Design the front cover of a peristaltic pump head; it also carries the rotor's outer bearing. Datum: shaft axis at the head's rear mounting face; y up, z forward, in mm.
- Head body: joint at z 29, with 6.7 sockets 2.2 deep at (±31.75, −12.7). Tapping screws 2.9 come from behind at (±23, −21), ending at z 38.5.
- M4 thumb screws pass along the sockets' axes; heads 7 across seat at z 56, at 0.5 Nm.
- Rotor: disc 39 across, z 40–42; bearing 12×21×5, z 43.5–48.5, needing 0.3 end float; 12 shaft to z 54.
- Lifting block above: its lower edge starts at (±44, 1.5) and rises inward at 29°. Its track, over the tube, reaches forward to z 39.9.
- Tube: 11.2 across, z 29, leaving 15° downward through (±33.3, −1.2). Retainers 5 wide, at x ±39, press it down from the block.
- A second head may follow: sockets 4.6, 3.5 deep, at (±19, 0); 1.26 Nm.
- Label, sunk flush in the front: 23.5×8×0.3 with round ends, at (0, −20.5).

The bearing takes 75 N. Ethanol-wiped. 3,000 yearly.

I mould this cover in PPS with 40% glass: it holds a bearing in place, stands ethanol, and needs a hollow shape with many bosses. The shell is 2.5 mm thick.

Two 6.5 mm spigots in the body's sockets line the bearings up. The seat is bored to 20.99 mm after moulding and ends at z 48.8, which gives the bearing its 0.3 mm of float.

The roof follows the block's edge 0.7 mm lower, so the block lifts straight off it. The joint lies on the tube's middle plane, so this part makes the front flank of each vee that holds the tube.

Columns 9 mm across take the thumb screws' pull. At 0.5 Nm that is about 500 / (0.2 × 4) = 625 N. Under a 7 mm head, round a hole that has widened to 5 mm, it presses with 625 / 19 = 33 MPa, which this material bears.

Two pegs, 4.5 mm across and 3 mm high, hold a second head against turning, at 1,260 / 38 = 33 N each.

CAD program (build123d, mm):

```python
"""Head front."""

from math import cos, radians, tan
from build123d import *

CUT, ADD, KEEP = Mode.SUBTRACT, Mode.ADD, Mode.INTERSECT
DRAFT = 0.6
BOTH = (1, -1)
HALF, BELLY, BELLY_R, SHELL = 44, 30.5, 22, 2.5
EAVE, PITCH, APEX_R, SEAM, BEVEL = 1.5, 29, 22, 0.7, 4.5
TUBE_Z = 29
GABLE_Z = 40.2
FACE_Z = 46
FRONT_Z = 56
MOUNT_HOLES = [(a * 31.75, -12.7) for a in BOTH]
FRONT_SCREWS, SPIGOT_DEPTH, PILOT_D = [(a * 23, -21) for a in BOTH], 2, 2.55
PEGS_AT, PEG_D, PEG_H, TAG_AT, TAG = [(a * 19, 0) for a in BOTH], 4.5, 3, (0, -20.5), (23.5, 8)
LABEL_T = 0.3
TUBE_D = 11.2
TRACK_R, WRAP, FLARE_R, EXIT = 26.5, 60, 25, 15  # the tube's path: radius of its outer side over the rotor, degrees of wrap each way, radius of its bend outward, degrees downward where it leaves
STEM_X = 39
STEM_W = 5
SEAT_DROP, VEE_T, BITE = 7.6, 2, 0.4  # the tube lies in two vees, and the retainer's teeth press it down between them
BEARINGS_Z, BEARING_D, BEARING_W, END_FLOAT = (9.5, 43.5), 21, 5, 0.3  # 6801
DISC_D, DISC_T, DISCS_Z, WELL_PLAY = 39, 2, (16, 40), 0.5  # each disc is sunk in a well of its wall
PRESS = 0.02
BEARING_SEAT_D = BEARING_D - PRESS / 2


def prism(outline, z0, z1, mode=ADD, taper=DRAFT, on=Plane.XY):
    """An outline at z0, drawn out to z1; it narrows on the way by its draft."""
    way, solids = Vector(0, 0, z1 - z0), []
    for face in outline.faces():
        solid = Solid.extrude(face, way)
        if taper:
            solid = solid.draft(solid.faces().filter_by(lambda f: abs(f.normal_at().Z) < 0.5), Plane((0, 0, 0), z_dir=way), taper)
        solids.append(on.offset(z0) * solid)
    add(solids, mode=mode)


def pins(places, d, z0, z1, mode=ADD, taper=DRAFT, on=Plane.XY):
    """Round bosses or holes, d across at z0."""
    with BuildSketch() as circles:
        with Locations(*places):
            Circle(d / 2)
    prism(circles.sketch, z0, z1, mode, taper, on)


def tube_line(rise=0, run=12):
    """The tube's middle line over the rotor and out to both sides, raised by rise."""
    with BuildLine() as line:
        arc = CenterArc((0, 0), TRACK_R - TUBE_D / 2 + rise, 90 + WRAP, -2 * WRAP)
        for end, a in ((1, 1), (0, -1)):
            flare = JernArc(arc @ end, (arc % end) * a, FLARE_R - rise, a * (WRAP - EXIT))
            Line(flare @ 1, flare @ 1 + (flare % 1) * run)
    return line.wire()


def under_tube(rise):
    """All that lies under that line."""
    line = tube_line(rise, 20)
    with BuildSketch() as region:
        with BuildLine():
            add(line)
            Polyline(line @ 0, ((line @ 0).X, -40), ((line @ 1).X, -40), line @ 1)
        make_face()
    return region.sketch


def gable(drop=0, inset=0):
    """Outline of the head's front, with its roof lowered by drop."""
    half, slope = HALF - inset, tan(radians(PITCH))
    eave = EAVE - drop + inset * (slope - 1 / cos(radians(PITCH)))
    with BuildSketch() as outline:
        Polygon((-half, inset - BELLY), (half, inset - BELLY), (half, eave), (0, eave + half * slope), (-half, eave), align=None)
        fillet(outline.vertices().group_by(Axis.Y)[0], BELLY_R - inset)
        fillet(outline.vertices().group_by(Axis.Y)[-1], APEX_R - inset)
    return outline.sketch


def patch(x0, x1, y0, y1):
    """A rectangle on the right of the head, and its twin on the left."""
    with BuildSketch() as pair:
        with Locations(*[(a * (x0 + x1) / 2, (y0 + y1) / 2) for a in BOTH]):
            Rectangle(x1 - x0, y1 - y0)
    return pair.sketch


def trough(inset):
    """Section of the wall under the rotor, with the tube's two seats and the ribs that its vees are cut in."""
    left = STEM_X - STEM_W / 2 - 0.5
    ribs = patch(left - VEE_T, left, -12, 5) + patch(HALF - inset - SHELL, HALF, -12, 5)
    with BuildSketch() as section:
        add(under_tube(0) & ribs)
        add(under_tube(-SEAT_DROP))
        add(gable(0, inset), mode=KEEP)
        with BuildSketch(mode=CUT):
            add(under_tube(-SEAT_DROP - SHELL))
            Rectangle(2 * MOUNT_HOLES[0][0], 60)
            add(gable(0, inset + SHELL), mode=KEEP)
        with Locations(*MOUNT_HOLES):
            Circle(4.5)
    return section.sketch


def tube_exit():
    """Square to the tube where it leaves on the right; x runs along the shaft, and y downward."""
    line = tube_line()
    return Plane(line @ 1, (0, 0, 1), line % 1)


def vees():
    """Right-angled grooves along the tube, on both sides; body and front each make one flank."""
    with BuildPart() as grooves:
        with BuildSketch(tube_exit().offset(2)):
            with Locations((TUBE_Z, 0)):
                Rectangle(TUBE_D - 2 * BITE, TUBE_D - 2 * BITE, rotation=45)
        extrude(amount=-14)
        mirror(about=Plane.YZ)
    return grooves.part


stock = 0

inside = FRONT_Z - SHELL
with BuildPart() as front:
    for inset, end, mode in ((0, FRONT_Z, ADD), (SHELL, inside, CUT)):
        for z, drop, draft in ((GABLE_Z, 0, 0), (FACE_Z, 0, 0.1), (end, BEVEL * (end - FACE_Z) / (FRONT_Z - FACE_Z), 0.3)):
            with BuildSketch(Plane.XY.offset(z)):
                add(gable(SEAM + drop, inset + draft))
        loft(ruled=True, mode=mode)
        if not inset:
            fillet(front.edges().group_by(Axis.Z)[-1], 1)
    prism(trough(0), GABLE_Z, TUBE_Z)
    add(vees(), mode=CUT)
    prism(trough(0) & gable(0, SHELL / 2), GABLE_Z, inside, taper=-DRAFT)
    pins(MOUNT_HOLES, 6.5, TUBE_Z, TUBE_Z - SPIGOT_DEPTH, taper=0)  # spigots
    pins(FRONT_SCREWS, 6.8, inside, TUBE_Z)
    pins([(0, 0)], BEARING_D + 2 * SHELL, inside, BEARINGS_Z[1] - 0.1, taper=1.5)
    pins([(0, 0)], BEARING_SEAT_D - 2 * stock, GABLE_Z, BEARINGS_Z[1] + BEARING_W + END_FLOAT, CUT, 0)
    pins([(0, 0)], 18.5, GABLE_Z, inside, CUT, 1.5)
    pins([(0, 0)], DISC_D + 2 * WELL_PLAY, DISCS_Z[1] + DISC_T + WELL_PLAY, GABLE_Z, CUT, -DRAFT)
    pins([(0, 0)], 14, inside, FRONT_Z, CUT, 0)
    pins([(0, 0)], 15, FRONT_Z, FRONT_Z - 0.6, CUT, 45)
    pins(MOUNT_HOLES, 4.4, TUBE_Z - SPIGOT_DEPTH, FRONT_Z, CUT, -DRAFT)
    pins(FRONT_SCREWS, PILOT_D, TUBE_Z, inside, CUT)
    pins(PEGS_AT, PEG_D, FRONT_Z, FRONT_Z + PEG_H, taper=3)
    fillet(front.edges().group_by(Axis.Z)[-1], 1.5)
    with BuildSketch(Plane.XY.offset(FRONT_Z)):
        with Locations(TAG_AT):
            SlotOverall(TAG[0] + 0.4, TAG[1] + 0.4)
    extrude(amount=-LABEL_T, mode=CUT)

result = front.part
```
